Two pairs of ball bearings carry a pulley's roller, and something has to hold their inner rings apart. That is this part; one goes into each pulley.

The bearings' outer rings rest on shoulders in the roller that are 31.5 mm apart. The inner rings must stand at the same distance, or the balls are loaded sideways. The part sits on a fixed axle of 11.99 mm and doesn't turn. The inner rings are 15.8 mm across and the turning seals begin at 16.2 mm; it may not touch those. The roller's bore around it is 22 mm and turns.

When a rider hangs from the pulley, the frame squeezes the bearing stack from both ends: about 0.7 kN in work, and 3.5 kN at the breaking load. The bearings are sealed, but some damp will get in. Keep it light.

Length is the one critical size: 31.5 mm, equal to the distance between the roller's shoulders, so the thrust passes from inner ring to inner ring and not through the balls.

The outside is 15 mm, inside the 15.8 mm edge of the inner rings, so it can't rub on a seal even when it sits off centre. The bore is 12.5 mm, which slides freely over the 11.99 mm axle. That leaves a 1.25 mm wall and a section of 54 mm². At 3.5 kN the stress is 65 MPa, far below the 275 MPa or so at which 6061-T6 aluminium yields, so steel would only add weight.

Drawn tube already has the right shape. It is parted off and both ends are faced square to length.

CAD program (FreeCAD, mm):

```python
"""Spacer tube."""

import FreeCAD as App
import Part
from FreeCAD import Vector

TREAD = 52.5  # takes 50 mm slackline webbing
FLANGE_T = 1.5
ROLLER_END = TREAD / 2 + FLANGE_T
BEARING_W = 6
ROWS = 2
SEAT_DEPTH = ROWS * BEARING_W  # the outer rings are pressed home on the shoulders
BEARING_AT = ROLLER_END - SEAT_DEPTH
TUBE_D, TUBE_BORE = 15, 12.5  # the tube is as long as the shoulders are apart, and takes the plates' inward thrust
outside = TUBE_D
bore = TUBE_BORE
height = 2 * BEARING_AT

result = Part.makeCylinder(outside / 2, height).cut(Part.makeCylinder(bore / 2, height))
Part.show(result)
```
